Housing of a small air slide: two pistons run in it and a table moves below it. Datum: rear face, midway between the piston axes; x forward, y left, z up.

1. 20 mm pistons at y ±16, 40 mm stroke, inserted from the front.
2. Front covers: 19.92 mm spigot from x 68, 21.85 mm flange from x 76.2. Rear caps: 21.8 mm flange, x 2.5 to 4.2. Circlips 22 x 1 outside both, at x 86.5 and 1.5.
3. Host face z 15: M6 at x 15 and 70; 5 mm pins at x 35 and 70, y -30.
4. Rail below: 23.95 wide, top z -14, M6 threads at x 44.5 and 84.5, 3.2 mm dowel hole at x 30.
5. Table: top at z -15.5, and at z -14.5 beyond y ±33.
6. A stop button lands at x 91.5, z -6.5.
7. Rc 1/8 ports right, 4 mm round switches left; width under 80.
8. 0.7 MPa, proof 1.05; 825 N per front circlip.
9. 3,000 a year.

Bores, switch grooves and outer shape run the whole length, so at 3,000 a year I extrude 6063-T6, then saw, mill and bore it. Hard anodising gives the seals a wear-resistant bore.

Channels in the base leave 3 mm over each bore. The thinnest pressurised wall between a bore and the outside is 2.2 mm, at the undercuts round the front air holes: 1.05 × 10.8 / 2.2 = 5 MPa at proof. The undercuts let the piston seals go in clear of the holes' edges.

The 12 mm web between the bores takes the M6 mounting threads and the rail screws in one line. Each port has a 2 mm orifice in its floor and another in line through the web, so both bores fill from one side without a plug. The rear one passes 1.45 mm from the mounting hole.

The rail lies in a seat 1 mm deep, which sets it square; a pressed 3 mm dowel places it lengthwise. Each front circlip groove bears 825 / 35.3 = 23 MPa.

CAD program (CadQuery, mm):

```python
"""Body."""

import math
import cadquery as cq

BORE = 20
BORE_PITCH = 32
WIDTH, HEIGHT = 76, 50
BASE = 15  # from the bores' axes to the mounting base
BORE_Y = (-BORE_PITCH / 2, BORE_PITCH / 2)
LEAD = 0.3  # chamfer at mouths and ends
COAT = 0.03  # what hard anodising takes from a hole; seats for standard sizes are cut that much over
PITCH = {3: 0.5, 4: 0.7, 5: 0.8, 6: 1}  # ISO coarse threads
CLEARANCE = {3: 3.4, 4: 4.5, 5: 5.5, 6: 6.6}
BODY_L, BODY_FAR = 91.5, 35
BELLY, LEDGE, LEDGE_Y = 15, 14, 32.5  # underside, and its step over the table's lips
RIB_Y, STRIP_Y, CROWN_R, VALLEY_R = 7, 26, 13, 2  # channels in the base
RELIEF_Y, RELIEF_R = 15, 14  # channels in the underside
CORNER_R = 0.5
SWITCH_D, SWITCH_Y, SWITCH_PITCH, SWITCH_GAP = 4.2, 31, 6, 3  # grooves for 4 mm round cylinder switches
SWITCH_BAY, SWITCH_BAY_DEEP = 13, 1.2
MOUTH_D, MOUTH_LEAD = 22, 0.5
FRONT_MOUTH, REAR_MOUTH = 15.5, 4.5  # depths
SEAL_LEAD, SEAL_LEAD_ANGLE = 0.4, 30  # lead-in for the seals
CLIP_GROOVE_D = 23
CLIP_GROOVE_W = 1.1
FRONT_CLIP_X, REAR_CLIP_X = 86.4, 1.5  # rear wall of each groove
PORT_X = (10, 64)
PORT_D = 9.73  # Rc 1/8, cut parallel as Rp 1/8, which takes the same R 1/8 fittings
PORT_CORE = 8.6
PORT_THREAD, PORT_DRILL = 9, 10.4  # a bottoming tap leaves 7.6 of full thread, where ISO 7-1 asks for 7.4
PASSAGE_D = 2  # an orifice in the floor of each port, and one in line with it through the centre web
UNDERCUT, UNDERCUT_ANGLE = 0.8, 14  # round each bore at the front orifices, so that the piston seal goes in clear of their edges
MOUNT_X, MOUNT_M, MOUNT_THREAD, MOUNT_CORE = (15, 70), 6, 12, 5.1  # M6 from the base, or M5 bolts through from the table's side
PIN_D, PIN_DEEP, PIN_SLOT, PIN_PITCH, BASE_PIN_Y = 5 + COAT, 5, 6, 35, -30  # 5 H9 as coated, for ISO 2338 pins
RAIL_SCREW_X = (44.5, 84.5)
RAIL_SCREW_M = 6
RAIL_SINK_D, RAIL_SINK = 11, 7
SEAT_X, SEAT_W, SEAT_DEEP, SEAT_PITCH = 82, 13, 1.5, 14  # seat of the optional stroke adjuster
SEAT_M, SEAT_THREAD, SEAT_DRILL = 6, 6.5, 8
REAR_HOLES = [(y, z) for y in (-30, 30) for z in (-9, 9)]  # for accessories
REAR_M, REAR_THREAD, REAR_DRILL = 5, 8, 10
DOWEL_D = 3
DOWEL_L = 10
RAIL_W = 24
RAIL_PIN_X = 30
RAIL_SEAT_W = RAIL_W + COAT
DRILL_POINT, REAM_STOCK, REAM_ROOM = 140, 0.2, 0.6


def point_length(d):
    return d / 2 / math.tan(math.radians(DRILL_POINT / 2))


def plain_hole(face, points, d, depth, lead=LEAD):
    return face.pushPoints(points).cskHole(d, d + 2 * lead, 90, depth)


def drilled_hole(face, points, d, depth):
    """A blind hole that ends in the drill's point."""
    drill = (
        cq.Workplane("XZ")
        .polyline([(0, 0), (d / 2, 0), (d / 2, -depth), (0, -depth - point_length(d))])
        .close()
        .revolve(360, (0, 0, 0), (0, 1, 0))
        .val()
    )
    return face.pushPoints(points).cutEach(lambda place: drill.moved(place), True)


def tapped_hole(face, points, m, thread, drill, lead=LEAD):
    face = plain_hole(face, points, m, thread, lead)
    return drilled_hole(face, points, m - PITCH[m], drill)


def reamed_hole(face, points, d, depth):
    face = plain_hole(face, points, d, depth)
    return drilled_hole(face, points, round(d - REAM_STOCK, 1), depth + REAM_ROOM)


def pin_slot(x, y, z, length, width, depth):
    """A short slot along x, open to the top, with a chamfered mouth."""
    slot = cq.Workplane("XY", origin=(x, y, z)).slot2D(length, width).extrude(-depth)
    mouth = cq.Workplane("XY", origin=(x, y, z - LEAD)).slot2D(length, width).extrude(LEAD, taper=-45)
    return slot.union(mouth)


def near(body, *points):
    """The lengthwise edges that lie nearest to these points of the section."""
    edges = body.edges("|X").vals()
    places = [cq.Vector(BODY_L / 2, y, z) for y, z in points]
    return body.newObject([min(edges, key=lambda e: (e.Center() - place).Length) for place in places])


def extrusion():
    """The body's section across the bores, at full length, with the bores still solid."""
    seat_w = RAIL_SEAT_W
    body = (
        cq.Workplane("YZ")
        .polyline([
            (-WIDTH / 2, BASE), (-WIDTH / 2, -LEDGE), (-LEDGE_Y, -LEDGE), (-LEDGE_Y, -BELLY), (-seat_w / 2, -BELLY), (-seat_w / 2, -LEDGE),
            (seat_w / 2, -LEDGE), (seat_w / 2, -BELLY), (LEDGE_Y, -BELLY), (LEDGE_Y, -LEDGE), (BODY_FAR, -LEDGE), (BODY_FAR, BASE),
        ])
        .close()
        .extrude(BODY_L)
    )
    for side in (-1, 1):
        centre = side * BORE_PITCH / 2
        for inner, radius, way in ((RIB_Y, CROWN_R, 1), (RELIEF_Y, RELIEF_R, -1)):
            wall = cq.Workplane("YZ").center(centre, 0).circle(radius).extrude(BODY_L)
            channel = (
                cq.Workplane("YZ")
                .center(side * (inner + STRIP_Y) / 2, way * BASE)
                .rect(STRIP_Y - inner, BASE)
                .extrude(BODY_L)
                .cut(wall)
            )
            body = body.cut(channel)
        body = near(body, (side * RIB_Y, BORE / 2), (side * STRIP_Y, BORE / 2), (side * STRIP_Y, -BORE / 2)).fillet(VALLEY_R)
        body = near(body, (side * STRIP_Y, -BELLY), (side * RELIEF_Y, -RELIEF_R)).fillet(CORNER_R)
    lips = SWITCH_BAY / 2 - SWITCH_BAY_DEEP
    switches = [(SWITCH_Y, -SWITCH_PITCH / 2), (SWITCH_Y, SWITCH_PITCH / 2)]
    body = (
        body.copyWorkplane(cq.Workplane("YZ"))
        .polyline([
            (BODY_FAR, -SWITCH_BAY / 2), (BODY_FAR, SWITCH_BAY / 2),
            (BODY_FAR - SWITCH_BAY_DEEP, lips), (BODY_FAR - SWITCH_BAY_DEEP, -lips),
        ])
        .close()
        .cutBlind(BODY_L)
        .pushPoints(switches)
        .circle(SWITCH_D / 2)
        .cutBlind(BODY_L)
        .pushPoints(switches)
        .rect(BODY_FAR - SWITCH_Y, SWITCH_GAP, centered=(False, True))
        .cutBlind(BODY_L)
    )
    body = near(body, (-WIDTH / 2, -LEDGE), (BODY_FAR, -LEDGE)).fillet(CORNER_R)
    return near(body, (-seat_w / 2, -BELLY), (seat_w / 2, -BELLY)).chamfer(LEAD)


def bore_space(y):
    """All that is turned out along one bore: mouths, clip grooves, seal leads and undercut."""
    bore, mouth, groove = BORE / 2, MOUTH_D / 2, CLIP_GROOVE_D / 2
    seal = SEAL_LEAD / math.tan(math.radians(SEAL_LEAD_ANGLE))
    undercut = UNDERCUT / math.tan(math.radians(UNDERCUT_ANGLE))
    front = BODY_L - FRONT_MOUTH
    return (
        cq.Workplane("XY", origin=(0, y, 0))
        .polyline([
            (0, 0),
            (0, mouth + MOUTH_LEAD),
            (MOUTH_LEAD, mouth),
            (REAR_CLIP_X, mouth),
            (REAR_CLIP_X, groove),
            (REAR_CLIP_X + CLIP_GROOVE_W, groove),
            (REAR_CLIP_X + CLIP_GROOVE_W, mouth),
            (REAR_MOUTH, mouth),
            (REAR_MOUTH, bore + SEAL_LEAD),
            (REAR_MOUTH + seal, bore),
            (PORT_X[1] - undercut, bore),
            (PORT_X[1], bore + UNDERCUT),
            (PORT_X[1] + undercut, bore),
            (front - seal, bore),
            (front, bore + SEAL_LEAD),
            (front, mouth),
            (FRONT_CLIP_X, mouth),
            (FRONT_CLIP_X, groove),
            (FRONT_CLIP_X + CLIP_GROOVE_W, groove),
            (FRONT_CLIP_X + CLIP_GROOVE_W, mouth),
            (BODY_L - MOUTH_LEAD, mouth),
            (BODY_L, mouth + MOUTH_LEAD),
            (BODY_L, 0),
        ])
        .close()
        .revolve(360, (0, 0, 0), (1, 0, 0))
    )


side = -WIDTH / 2
body = extrusion()
for y in BORE_Y:
    body = body.cut(bore_space(y))

underside = cq.Workplane(cq.Plane((RAIL_PIN_X, 0, -LEDGE), (1, 0, 0), (0, 0, -1)))
body = reamed_hole(body.copyWorkplane(underside), [(0, 0)], DOWEL_D, DOWEL_L / 2)

rear = cq.Workplane("ZY")
body = tapped_hole(body.copyWorkplane(rear), [(z, y) for y, z in REAR_HOLES], REAR_M, REAR_THREAD, REAR_DRILL)

# Base: mounting threads, rail screws, pin hole and slot
mounts = [(x, 0) for x in MOUNT_X]
rail_screws = [(x, 0) for x in RAIL_SCREW_X]
body = body.copyWorkplane(cq.Workplane("XY", origin=(0, 0, BASE)))
body = plain_hole(body, mounts, MOUNT_M, MOUNT_THREAD)
body = body.pushPoints(mounts).hole(MOUNT_CORE, BASE + BELLY)
body = plain_hole(body, rail_screws, RAIL_SINK_D, RAIL_SINK, LEAD / 2)
body = body.pushPoints(rail_screws).hole(CLEARANCE[RAIL_SCREW_M], BASE + BELLY)
body = reamed_hole(body, [(MOUNT_X[1], BASE_PIN_Y)], PIN_D, PIN_DEEP)
body = body.cut(pin_slot(MOUNT_X[1] - PIN_PITCH, BASE_PIN_Y, BASE, PIN_SLOT, PIN_D, PIN_DEEP))

# Port side: ports with their passages, adjuster seat
ports = [(x, 0) for x in PORT_X]
body = body.copyWorkplane(cq.Workplane("XZ", origin=(0, side, 0)))
body = plain_hole(body, ports, PORT_D, PORT_THREAD, MOUTH_LEAD)
body = body.pushPoints(ports).hole(PORT_CORE, PORT_DRILL)
body = body.pushPoints(ports).hole(PASSAGE_D, BORE_Y[1] - side)
body = body.cut(cq.Workplane("XY", origin=(SEAT_X, side, 0)).box(SEAT_W, 2 * SEAT_DEEP, HEIGHT))
seat = cq.Workplane("XZ", origin=(SEAT_X, side + SEAT_DEEP, 0))
body = tapped_hole(body.copyWorkplane(seat), [(0, s * SEAT_PITCH / 2) for s in (-1, 1)], SEAT_M, SEAT_THREAD, SEAT_DRILL)

result = body
```
